Upper cover for a drone's electronics bay, 300 a year. Positions are mm ahead of the frame's middle, out from the centreline, and up from a datum 30 mm below the deck's top face.

The joint line's corners are (402, 76), (349, 160) and (196, 180), both sides. A foam seal there must be held at 1.9 mm whatever the screws do. The deck has M4 nuts at 211 and 243 ahead, 113 out; M4 screws come up through two posts at (376, 56), which end at height 60.

Inside, a flight controller reaches height 58 between 207 and 249 ahead, up to 32 out.

It carries two antennas with 40 mm feet at (227, 137), upright although the deck pitches 8.5° nose down, and an 80 mm compass puck on the centreline at 346, parallel to the deck. All have M12 studs with nuts.

Outdoors: sun, rain, pesticide, IP54.

Sun and rain rule out plain ABS; ASA keeps its colour and toughness outdoors. Injection moulding forms the screw wells and bosses in one piece, which a formed sheet would need glued on.

The wall is 2.5 mm throughout, with 4 mm edge radii. Flat facets lean inward, so the cover draws straight off its core.

Four wells reach down to the deck and stand on it, while the rim ends 1.9 mm higher. So the wells, not the screws' torque, set the squeeze of the seal. At the front two bosses rest on the posts at height 60 in the same way, with threaded inserts for the screws from below.

With its front and sides alone, the crown's foot would hang up to 2.4 mm outside the joint line at the two front corners. Only 0.4 mm of the wall would stand over the foam there, and rain could get in. So a bevel rises from the joint line at each of these corners and leans inward by 20°. At the rim, 1.9 mm up, the wall's outer face is then 0.7 mm inside the joint line, and the whole wall presses on the foam.

The crown rises from 75 to 96 mm, well over the flight controller. On each side a shelf slopes 8.5° against the deck, so the antennas stand upright. The puck has a round seat at height 86, parallel to the deck. The three stud holes are 13.2 mm.

The part in CadQuery (millimetres):

```python
"""Nose cover. Ahead is -x, and z runs up from the brief's datum. The wells stand on the deck and the bosses on the two posts; they set the squeeze of the gasket under the rim."""

import math
import cadquery as cq


def sin(angle):
    return math.sin(math.radians(angle))


def cos(angle):
    return math.cos(math.radians(angle))


def tan(angle):
    return math.tan(math.radians(angle))


SIDES = (-1, 1)
CLEAR = {3: 3.4, 4: 4.5, 5: 5.5, 6: 6.6}  # clearance holes of metric screws
PLATE = 3.04  # all sheet of the frame
DECK_TILT = 8.5
HINGE_H = 54
DECK_FACE = HINGE_H / 2 + PLATE
COVER_SCREWS = [(x, y) for x in (211, 243) for y in (-113, 113)]
FOAM_GAP = 1.9
NOSE_WALL, NOSE_R, COVER_Z = 2.5, 4, DECK_FACE + FOAM_GAP
NOSE_RIM = [(-402, 76), (-349, 160), (-196, 180)]
CROWN = [(-386, 70, 75), (-198, 88, 96)]
CHEEK, CHEEK_BACK = [(-386, 80, 57), (-288, 95, 76), (-339, 142, 45), (-280, 158, 53)], [(-250, 43), (-268, 74)]
CROWN_Y, LEDGE = 81, [(-288, 82, 79), (-253, 98, 82), (-198, 98, 87)]  # a lower ledge flanks the rear of the crown
SHELF_Z = 49
ANTENNA = (-227, 137)
STUD_D = 12
POSTS, POST_Z, POST_INSERT = [(-376, s * 56) for s in SIDES], 60, (5, 8)  # screws from below draw the cover's front onto the two posts
PUCK_X = -346
PUCK_Z = 86
PUCK_D = 80


def bore(places, z, d, depth):
    """Flat-ended holes that run up from a height."""
    return cq.Workplane(origin=(0, 0, z)).pushPoints(places).circle(d / 2).extrude(depth)


def cones(places, z, r, length, draft):
    """Upright bosses or cored holes that narrow from their root, or widen with a negative draft."""
    cone = cq.Solid.makeCone(r, r - length * tan(draft), length)
    return cq.Workplane(origin=(0, 0, z)).pushPoints(places).eachpoint(lambda loc: cone.moved(loc), True)


def leaning(a, b, angle, up=1):
    """A facet through the rim from a to b (front to rear on the right side) that leans inward, up or down."""
    a, b = cq.Vector(a), cq.Vector(b)
    return a, b, a + cq.Vector((b - a).y, -(b - a).x, 0).normalized() * sin(angle) + cq.Vector(0, 0, up * cos(angle))


def twin(point):
    x, y, z = cq.Vector(point).toTuple()
    return x, -y, z


def across(a, b):
    """A facet that runs straight across the aircraft through two (x, z) places."""
    return (a[0], 0, a[-1]), (b[0], 0, b[-1]), (a[0], 1, a[-1])


def faceted(facets, inside, radius, wall, paired=()):
    """A convex body with round edges. Each facet is three points; paired facets stand on both sides. With a wall: the room inside."""
    body = cq.Workplane(origin=inside).box(1500, 1500, 1500)
    for facet in [*facets, *paired, *([twin(p) for p in f] for f in paired)]:
        a, b, c = (cq.Vector(p) for p in facet)
        normal = (b - a).cross(c - a).normalized()
        normal = normal * math.copysign(1, normal.dot(a - cq.Vector(inside)))
        plane = cq.Plane(origin=a - normal * radius, normal=normal)
        body = body.cut(cq.Workplane(plane).rect(5000, 5000).extrude(5000))
    rounded = body.solids().shell(radius - wall).solids().val()
    return cq.Workplane(obj=cq.Solid.makeSolid(rounded.outerShell()))


RIM = [(x, y, DECK_FACE) for x, y in NOSE_RIM]


def nose_skin(wall=0):
    """Crown, ledges, cheeks and antenna shelves. A bevel at each front corner keeps the crown's foot inside the joint line, over the gasket."""
    below, back = across((0, 0), (1, 0)), RIM[2][0]
    front, bevel = across(RIM[0], CROWN[0]), (RIM[1], RIM[2], CHEEK[3])
    crown = faceted(
        [below, front, across(*CROWN), across((back, DECK_FACE), CROWN[1])],
        (-300, 0, 50), NOSE_R, wall,
        [leaning(*CROWN, 20), leaning(*((x, CROWN_Y, z) for x, _, z in CROWN), 20), leaning(*RIM[:2], 20)],
    )
    ledges = faceted(
        [
            across((0, 15), (1, 15)),
            across(*LEDGE[::2]),
            across((LEDGE[0][0] - 12, 0), (LEDGE[0][0] - 12, 1)),
            across((back - 1, DECK_FACE), (CROWN[1][0] - 1, CROWN[1][2])),
        ],
        (-240, 0, 50), NOSE_R, wall,
        [leaning(a, b, 12) for a, b in zip(LEDGE, LEDGE[1:])],
    )
    cheeks = faceted(
        [
            below,
            across((RIM[0][0] + 3, DECK_FACE), (CROWN[0][0] + 3, CROWN[0][2])),
            across(CHEEK_BACK[1], (0, CHEEK_BACK[1][1])),
            across(*CHEEK_BACK),
        ],
        (-300, 0, 40), NOSE_R, wall,
        [CHEEK[:3], (RIM[0], RIM[1], CHEEK[0]), bevel],
    )
    shelves = faceted(
        [
            across((0, 8), (1, 8)),
            across((ANTENNA[0], SHELF_Z), (ANTENNA[0] + 100, SHELF_Z - 100 * tan(DECK_TILT))),
            across((-290, 0), (-290, 1)),
            across((back, DECK_FACE), CROWN[1]),
        ],
        (-240, 0, 20), NOSE_R, wall,
        [bevel],
    )
    puck = cones([(PUCK_X, 0)], PUCK_Z - 20, PUCK_D / 2 - 1 - wall, 20 - wall, 3)
    return crown.union(ledges).union(cheeks).union(shelves).union(puck)


def nose_wells(wall=0):
    """The sunk seats of the cover's screws: their outside, or with a wall their inside."""
    return cones([(-x, y) for x, y in COVER_SCREWS], DECK_FACE + wall, 6.8 - wall, 30, -2)


bosses = cones(POSTS, POST_Z, POST_INSERT[0], 20, -1)
room = nose_skin(NOSE_WALL).cut(nose_wells()).cut(bosses)
below_rim = (
    cq.Workplane(origin=(-500, -250, COVER_Z - 50))
    .box(500, 500, 50, centered=False)
    .cut(nose_wells())
)
cover = (
    nose_skin()
    .cut(room)
    .cut(below_rim)
    .cut(nose_wells(NOSE_WALL))
    .cut(bore([(-x, y) for x, y in COVER_SCREWS], DECK_FACE, CLEAR[4], NOSE_WALL))
    .cut(bore([(ANTENNA[0], s * ANTENNA[1]) for s in SIDES], SHELF_Z - 6, STUD_D + 1.2, 10))
    .cut(bore([(PUCK_X, 0)], PUCK_Z - 6, STUD_D + 1.2, 10))
    .cut(bore(POSTS, POST_Z, POST_INSERT[0], POST_INSERT[1] + 5))
)

result = cover
```
